Bracket that joins an autoclave's lid hinge to the vessel's flange. Datum: flange underside and vessel axis; x right, y rear.

- Flange side: radius 210, 24 mm high, free between the fillets of the bolt lugs from x -55 to 55.
- Hinge pin: 9.8 mm, along x, at y 240, height 45.5 with the lid shut. It must move 1 mm down and 2 up, so that the lid follows its gasket.
- Lid: 11.8 kg. Its two cheeks fill x ±39.5 to ±47.5. Their tails end in a round of radius 11.5, centred 28 mm behind the pin. The lid must stop at 95°.
- Lid spring: a coil 54 mm across, between the cheeks, its centre 1.5 mm in front of the pin. A leg of 7 mm wire hangs at x -35, y 262, down to height 2.5, and pushes rearward with 30 N·m about the pin.
- Deck 3 mm below the datum; heat, spills, ethanol.
- 2,000 a year; welders are scarce.

Ears, lid stop and spring rest must keep their places to each other, so they are one investment casting in stainless 304 rather than a welded group. Only its block is welded, to the flange.

The ears stand 96 mm apart, 0.5 mm clear of each cheek. Their slots are 10.3 mm wide and 3 mm longer than that, which gives the pin its travel; with round holes the lid would meet the gasket at the rear first and sit askew.

At 95° the tails meet the block's rear face at y = 240 + 28 cos 95° - 11.5 = 226 mm, 17.6 mm up. The block is 20 mm high, so they still strike it with the lid 2 mm up. Between the cheeks it is hollowed to 32 mm radius, to clear the coil.

A bar at y 265.5 mm stands behind the spring's leg and takes up to 30,000 / 32.5 = 920 N.

The block's corners are cut back for the weld, to y = 216 mm. That leaves 12 mm free for the weld, and necks to the ears 10.7 mm thick and 19 mm high. The spring's 30 N·m passes through these alone. Its leg hangs at x -35, between ears centred at x ±52, so the left neck takes 87 / 104 of it, or 25 N·m. Taken as twist, this gives 25,000 / (0.24 × 19 × 10.7²) = about 48 MPa of shear, and cast 304 yields at about 120 MPa. Cuts to y = 223 mm would give the weld 19 mm, but leave necks of 4.3 mm, with 25,000 / (0.29 × 19 × 4.3²) = about 245 MPa. The necks still need a load test.

CAD program (FreeCAD, mm):

```python
"""Hinge bracket. A frame with two ears that fits the flange's side; the lid's tails stop on its block, the spring bears on its bar."""

from math import cos, radians
import FreeCAD as App
import Part
from FreeCAD import Vector

DECK_Z = 800
DECK_GAP = 3
RING_D, FLANGE_Z, FLANGE_H, RIM_D, RIM_H = 420, DECK_Z + DECK_GAP, 24, 396, 8
RIM_Z = FLANGE_Z + FLANGE_H + RIM_H
LID_Z, LID_H = RIM_Z + 2, 23
LID_OPEN = 95
HINGE_Y, HINGE_Z, TAIL = 240, LID_Z + LID_H / 2, 28
SPRING_WIRE = 7
COIL_D = 47
MANDREL_D = 37
MANDREL_L = 77.5
MANDREL_PLAY = 0.75
HINGE_PLAY = 0.5
COIL_SHIFT, COIL_ROOM = (COIL_D - SPRING_WIRE - MANDREL_D) / 2, 64  # the fixed leg pushes the coil forward on to the mandrel; the bracket is hollowed round it
CHEEK_W, EAR_W, EAR_R, EAR_SLOT = 8, 8, 13, 10.3
SPRING_BAY = MANDREL_L + 2 * MANDREL_PLAY
TONGUE_W = SPRING_BAY + 2 * CHEEK_W
HINGE_W = TONGUE_W + 2 * (HINGE_PLAY + EAR_W)
LID_SINK, LID_RISE = 1, 2  # the ears' slots let the lid follow the gasket
BLOCK_Z, BLOCK_H, BAR_W, BAR_H = 1, 20, 10, 13  # the block's foot and top, and the bar behind the spring's fixed leg
WELD_CUT_Y = 216  # the corner cuts end here, to leave thick necks between block and ears


def rounded_box(x, y, width, depth, height, radius):
    """A box centred on x and y that stands on z = 0, with its upright edges rounded."""
    box = Part.makeBox(width, depth, height, Vector(x - width / 2, y - depth / 2, 0))
    return box.makeFillet(radius, [e for e in box.Edges if e.BoundBox.ZLength > height / 2])


def ear_slot():
    x, r = -HINGE_W, EAR_SLOT / 2
    low = HINGE_Z - FLANGE_Z - LID_SINK
    high = HINGE_Z - FLANGE_Z + LID_RISE
    a, b = Vector(x, HINGE_Y - r, low), Vector(x, HINGE_Y + r, low)
    c, d = Vector(x, HINGE_Y + r, high), Vector(x, HINGE_Y - r, high)
    wire = Part.Wire([
        Part.Arc(a, Vector(x, HINGE_Y, low - r), b).toShape(),
        Part.LineSegment(b, c).toShape(),
        Part.Arc(c, Vector(x, HINGE_Y, high + r), d).toShape(),
        Part.LineSegment(d, a).toShape(),
    ])
    return Part.Face(wire).extrude(Vector(2 * HINGE_W, 0, 0))


stop_y, bar_y = HINGE_Y + TAIL * cos(radians(LID_OPEN)) - LID_H / 2, HINGE_Y + (COIL_D + SPRING_WIRE) / 2 - COIL_SHIFT
ear_h = HINGE_Z - FLANGE_Z + LID_RISE

points = [Vector(-HINGE_W / 2, y, z) for y, z in (
    (HINGE_Y - EAR_R, ear_h), (HINGE_Y - EAR_R, BLOCK_H), (RIM_D / 2, BLOCK_H),
    (RIM_D / 2, BLOCK_Z), (bar_y + BAR_W, BLOCK_Z), (bar_y + BAR_W, BAR_H), (bar_y, BAR_H),
    (HINGE_Y + EAR_R, BAR_H + EAR_R), (HINGE_Y + EAR_R, ear_h))]
edges = [Part.LineSegment(a, b).toShape() for a, b in zip(points, points[1:])]
edges.append(Part.Arc(points[-1], Vector(-HINGE_W / 2, HINGE_Y, ear_h + EAR_R), points[0]).toShape())
part = Part.Face(Part.Wire(edges)).extrude(Vector(HINGE_W, 0, 0))

cut_h = ear_h + 2 * EAR_R
part = part.cut(Part.makeCylinder(RING_D / 2, cut_h))
part = part.cut(rounded_box(0, (stop_y + bar_y) / 2, HINGE_W - 2 * EAR_W, bar_y - stop_y, cut_h, 0.5))
for side in (-1, 1):
    part = part.cut(rounded_box(side * HINGE_W / 2, WELD_CUT_Y - EAR_R, 2 * EAR_W, 2 * EAR_R, cut_h, 4))  # room for the weld beside the lugs
part = part.cut(ear_slot())
part = part.cut(Part.makeCylinder(COIL_ROOM / 2, SPRING_BAY, Vector(-SPRING_BAY / 2, HINGE_Y, HINGE_Z - FLANGE_Z), Vector(1, 0, 0)))

result = part.removeSplitter()
Part.show(result)
```
